When a rotor drifts lengthways on its rollers, a rod catches its shaft end, and the clamp that holds this rod needs a rail standing out from the roller carrier. The carrier offers an M8 thread through 16 mm of steel; the clamp, 25 mm wide with a 12.25 mm bore, must slide and be fixed with its middle anywhere from 21 to 100 mm off the carrier's outer face. Drift pushes outward with up to 120 N, the friction of four rollers loaded with 300 N each at a coefficient of 0.1, along a line 72 mm above the rail's axis and 30 mm to one side; 200 rails a year go to oily, dusty workshops.

The clamp's bore calls for a 12 mm round, which bright C45 bar gives without machining along its length. One end is turned down for the M8 thread, and the step forms a shoulder that seats square on the carrier.

The bar stands out 120 mm. With the clamp at 100 mm, its far side reaches 112.5 mm and still grips full round, since the two spanner flats, 10 mm apart, take only the last 6 mm.

The push acts 78 mm from the axis, √(72² + 30²), and so bends the bar with 120 N × 78 mm ≈ 9.4 N m. The shoulder takes this as pressure on its edge, 6 mm from the axis, so the thread must pull with at least 9.4 N m / 6 mm + 120 N ≈ 1.7 kN. In its 6 mm relief, the thinnest section, that is some 60 MPa. The flats are there so that the shoulder can be drawn up tight.

CAD program (FreeCAD, mm):

```python
"""Stop bar."""

import FreeCAD as App
import Part
from FreeCAD import Vector

PITCH = 1.25
RELIEF = 2  # DIN 76: by so much a thread relief is under the diameter
SIDES = (-1, 1)
THREAD_D = 8
STOP_D = 12
STOP_BAR_L = 120
STOP_BAR_THREAD = 14
EDGE = 1


def turned(corners):
    """Revolves corners (radius, z) about z."""
    points = [Vector(r, 0, z) for r, z in corners]
    face = Part.Face(Part.makePolygon(points + points[:1]))
    return face.revolve(Vector(0, 0, 0), Vector(0, 0, 1), 360)


def flats(bar, across, start, end):
    """Two flats for a spanner."""
    for s in SIDES:
        x = min(s * across / 2, s * across)
        bar = bar.cut(Part.makeBox(across / 2, 2 * across, end - start, Vector(x, -across, start)))
    return bar.removeSplitter()


def make_stop_bar():
    thread_r = THREAD_D / 2
    relief_r = (THREAD_D - RELIEF) / 2
    stop_r = STOP_D / 2
    bar = turned([
        (0, -STOP_BAR_THREAD),
        (thread_r - EDGE, -STOP_BAR_THREAD),
        (thread_r, -STOP_BAR_THREAD + EDGE),
        (thread_r, -2 * PITCH),
        (relief_r, -2 * PITCH),
        (relief_r, 0),
        (stop_r, 0),
        (stop_r, STOP_BAR_L - EDGE),
        (stop_r - EDGE, STOP_BAR_L),
        (0, STOP_BAR_L),
    ])
    return flats(bar, 10, STOP_BAR_L - 6, STOP_BAR_L)


result = make_stop_bar()
Part.show(result)
```
